- Holds the suction fan of a floor robot in its chassis and keeps the fan's housing from buzzing against the rim it stands on.
- Datum: top face of the chassis ring; z up.
- Chassis ring: bore 43.2 at the top, narrowing slightly downward; outside 46.6. A short stretch of it is open.
- Fan: flat underside at z 2, 56 across. Its motor, a plain cylinder of 36, reaches down to z −9 through the ring.
- Fan mass 150 g; it turns at 26,000 rpm.
- A foam seal above presses the fan down lightly.
- Chassis floor at z −12. Two ribs, 2 thick, rise from it under the fan's outlet, 31 and 35 from the fan's axis, up to z 2.
- The fan is pushed in by hand from above, without screws.
- Warm, dry air; 100,000 a year.

A soft sleeve between motor and ring can both hold the fan and take up its hum, so one moulding in TPE replaces screws and separate pads.

The sleeve has a bore of 35.2 mm, 0.8 less than the motor, and an outside of 43.4 mm, slightly more than the ring's bore. It is squeezed on both faces and grips by friction. It reaches 4 mm into the ring, which leaves the lower part of the motor free to the air.

A flange 2 mm thick fills the height between ring and fan. It is 50 mm across, wider than the ring, so hard plastic never meets hard plastic at the rim. The fan's weight of 1.5 N rests on about 200 mm² there, the ring's open stretch left out, so the rubber hardly settles.

The two chassis ribs under the fan's outlet spoil this: they end at z 2, with no gap, so they touch the housing hard on hard and hum passes there. The chassis designer is therefore asked to end them 1 mm lower, at z 1, before the chassis is made; the model here holds only the sleeve, not the ribs, so it can't cure this. The rubber settles far less than 1 mm, so the housing will then stay clear of the ribs and the flange alone will carry the fan.

The section is a plain turned shape without undercuts. It leaves a two-part tool easily, and it can go in at any angle.

The model, in build123d:

```python
"""Fan seat. The origin lies on the fan's axis, level with the floor that the robot stands on; the ring's top face, z 0 in the brief, is at z 25 here."""

from build123d import *

FAN_Z = (27, 47.6)
FAN_SEAT_Z = 25


def poly(*corners):
    """A polygon; a corner with a third number is rounded by it."""
    points = [c[:2] for c in corners]
    clockwise = sum(a[0] * b[1] - a[1] * b[0] for a, b in zip(points, points[1:] + points[:1])) < 0
    with BuildSketch() as s:
        Polygon(*(points[::-1] if clockwise else points), align=None)
        for x, y, r in (c for c in corners if len(c) == 3):
            fillet(s.vertices().sort_by_distance((x, y, 0))[0], r)
    return s.sketch


def spin(*profile, at=(0, 0), arc=360, mode=Mode.ADD):
    """A profile of (radius, height) revolved about an upright axis, evenly to both sides of +x."""
    revolve(Pos(*at) * Rot(0, 0, -arc / 2) * (Plane.XZ * poly(*profile)), Axis((*at, 0), (0, 0, 1)), arc, mode=mode)


with BuildPart() as seat:
    spin((17.6, FAN_Z[0]), (25, FAN_Z[0]), (25, FAN_SEAT_Z), (21.7, FAN_SEAT_Z), (21.7, FAN_SEAT_Z - 4), (17.6, FAN_SEAT_Z - 4))

result = seat.part
```
